To keep a robot's gripper level, a plate floats on the right end of the elbow screw and joins two levelling links. It never tilts while the arms swing. Positions are from the elbow axis, widths to the right of the arm's mid-plane.

- Elbow: M6 screw. The upper arm's fork ends at 15 mm, with a raised ring up to 16.6 mm that supports an F686 bearing's inner ring (13 × 5 mm, flange 15 × 1.1 mm).
- Rear link: M4 pin 32 mm away, 24° above rearward. The link's inner face is at 26 mm, its bearing's inner ring starts at 27 mm.
- Front link: M4 pin 26 mm away, 51° above forward. Inner face at 22 mm, inner ring from 23 mm.
- The pins' nuts are outside; their 7 mm cap heads, 4 mm high, must stay beyond 13 mm.
- About 5 N in each link.
- 200 a year, no moulds.

Forces of 5 N hardly load a plate this size, so the bearings and pins set its shape. It is PLA, printed on its inner face, 6 mm thick from 15.5 to 21.5 mm. That clears the fork by 0.5 mm and holds the 5 mm bearing, whose flange is sunk into the outer face.

The outline is a 22 mm hub joined to two 12 mm eyes. The front link runs 0.5 mm off the plate itself. The rear one lies 4 mm further out, so its eye grows into a boss up to 25.5 mm, with a gusset toward the plate. A 1.5 mm land on each eye touches only the bearing's inner ring, and the links turn freely when the nuts are tight.

The pins' heads sink into round pockets from inside, 3 mm deep at the rear and 2 mm at the front, and so end at 13.5 mm or further out. These pockets open onto the print bed, so two bridged layers close them over the holes. The seat and both pin holes are sized in one jig.

CAD program (OpenSCAD, mm):

```openscad
// Right plate.

$fn = 96;
eps = 0.01;

REAR_R = 32; REAR_ANGLE = 156;  // rear levelling pivots, from shoulder and elbow
FRONT_R = 26; FRONT_ANGLE = 51;  // front levelling pivots, from elbow and wrist
CAP_D = 7;  // M4
CLEAR = 4.2;
HEAD_ROOM = CAP_D + 0.4;  // counterbores of the levelling links' pins
LEAD_IN = 0.4;
LAYER = 0.25;  // heights that fit are whole layers
BEARING_W = 5;
SEAT_D = 12.95; RECESS_D = 15.2; RECESS = 1;  // reamed seat, 0.05 tight
LAND_D = 6.8;  // raised lands that bear on the inner rings only
GAP = 0.5;  // between prints that turn against each other
CHEEK_OUT = 25.5;
LINK_T = 6;
PLATE_IN = 15.5; PLATE_OUT = 21.5; PLATE_HUB = 22; PLATE_EAR = 12; PLATE_CHAMFER = 2;
REAR_HEAD_Y = 18.5;
FRONT_HEAD_Y = 17.5;

function polar(r, angle) = r * [cos(angle), sin(angle)];

REAR = polar(REAR_R, REAR_ANGLE);
FRONT = polar(FRONT_R, FRONT_ANGLE);

// An octagon's corners from first to last; corner 0 is 22.5 degrees above its x.
function corners(at, across, first, last) =
    [for (k = [first:last]) at + polar(across / 2 / cos(22.5), 22.5 + 45 * k)];

// The inward normal of the edge from a to b, of an anticlockwise outline.
function inward(a, b) = [a.y - b.y, b.x - a.x] / norm(b - a);

// An outline's corners, moved in by d from both of their edges.
function inset(p, d) = [
    for (i = [0:len(p) - 1])
        let (n = len(p),
             u = inward(p[(i + n - 1) % n], p[i]),
             v = inward(p[i], p[(i + 1) % n]))
        p[i] + d * (u + v) / (1 + u * v)
];

// A prism on an anticlockwise outline, its top edges chamfered.
module chamfered_prism(outline, h, c) {
    n = len(outline);
    polyhedron(
        points = concat(
            [for (p = outline) [p.x, p.y, 0]],
            [for (p = outline) [p.x, p.y, h - c]],
            [for (p = inset(outline, c)) [p.x, p.y, h]]
        ),
        faces = concat(
            [[for (i = [0:n - 1]) i]],
            [for (k = [0, n], i = [0:n - 1])
                let (j = (i + 1) % n) [k + i, k + n + i, k + n + j, k + j]],
            [[for (i = [0:n - 1]) 3 * n - 1 - i]]
        )
    );
}

// Seat of a flanged bearing, its flange sunk; z = 0 is the open face.
module seat(depth) {
    r = SEAT_D / 2;
    ledge = r + 0.3;
    rotate_extrude()
        polygon([
            [0, eps], [RECESS_D / 2, eps], [RECESS_D / 2, -RECESS], [ledge, -RECESS],
            [r, r - ledge - RECESS], [r, -depth - eps], [0, -depth - eps]
        ]);
}

module land(height) {
    cylinder(r1 = LAND_D / 2 + height, r2 = LAND_D / 2, h = height);
}

module triangle(hole) {
    circle(r = (hole / 2 + 0.05) / cos(60), $fn = 3);
}

// Pocket for a screw's head in a face that lies on the bed, with a lead-in:
// two bridged layers, a triangle and a hexagon, close it over the hole.
module head_pocket(across, depth, hole) {
    translate([0, 0, -eps])
        cylinder(d = across, h = depth + eps);
    linear_extrude(depth + LAYER)
        intersection() {
            circle(d = across);
            triangle(hole);
        }
    linear_extrude(depth + 2 * LAYER)
        intersection() {
            triangle(hole);
            rotate(60) triangle(hole);
        }
    translate([0, 0, -eps])
        cylinder(r1 = across / 2 + LEAD_IN + eps, r2 = across / 2, h = LEAD_IN + eps);
}

// A boss under a link's eye
module boss(at, out) {
    translate([at.x, at.y, PLATE_IN])
        rotate(22.5)
            cylinder(r = PLATE_EAR / 2 / cos(22.5), h = out - PLATE_IN, $fn = 8);
    translate([at.x, at.y, out])
        land(GAP + LINK_T - BEARING_W);
}

// The plate lying flat, its outer side up
module plate() {
    hub = corners([0, 0], PLATE_HUB, 4, 7);
    front = corners(FRONT, PLATE_EAR, -1, 1);
    rear = corners(REAR, PLATE_EAR, 2, 5);
    outline = concat(
        hub, [[PLATE_HUB / 2, 6]],
        front, [[-14, front[2].y]],
        rear, [[-15, rear[3].y], [-PLATE_HUB / 2, 3]]
    );
    gusset_x = REAR.x + PLATE_EAR / 2;

    difference() {
        union() {
            translate([0, 0, PLATE_IN])
                chamfered_prism(outline, PLATE_OUT - PLATE_IN, PLATE_CHAMFER);
            boss(FRONT, PLATE_OUT);
            boss(REAR, CHEEK_OUT);
            // gusset of the tall boss
            translate([0, REAR.y + 2.4, 0])
                rotate([90, 0, 0])
                    linear_extrude(2 * 2.4)
                        polygon([
                            [gusset_x - 1, PLATE_OUT - 1],
                            [gusset_x + 4, PLATE_OUT],
                            [gusset_x, CHEEK_OUT]
                        ]);
        }
        for (pin = [[FRONT, FRONT_HEAD_Y], [REAR, REAR_HEAD_Y]])
            translate([pin[0].x, pin[0].y, PLATE_IN]) {
                translate([0, 0, -1])
                    cylinder(d = CLEAR, h = 30);
                head_pocket(HEAD_ROOM, pin[1] - PLATE_IN, CLEAR);
            }
        translate([0, 0, PLATE_OUT])
            seat(PLATE_OUT - PLATE_IN);
    }
}

rotate([90, 0, 0]) plate();
```
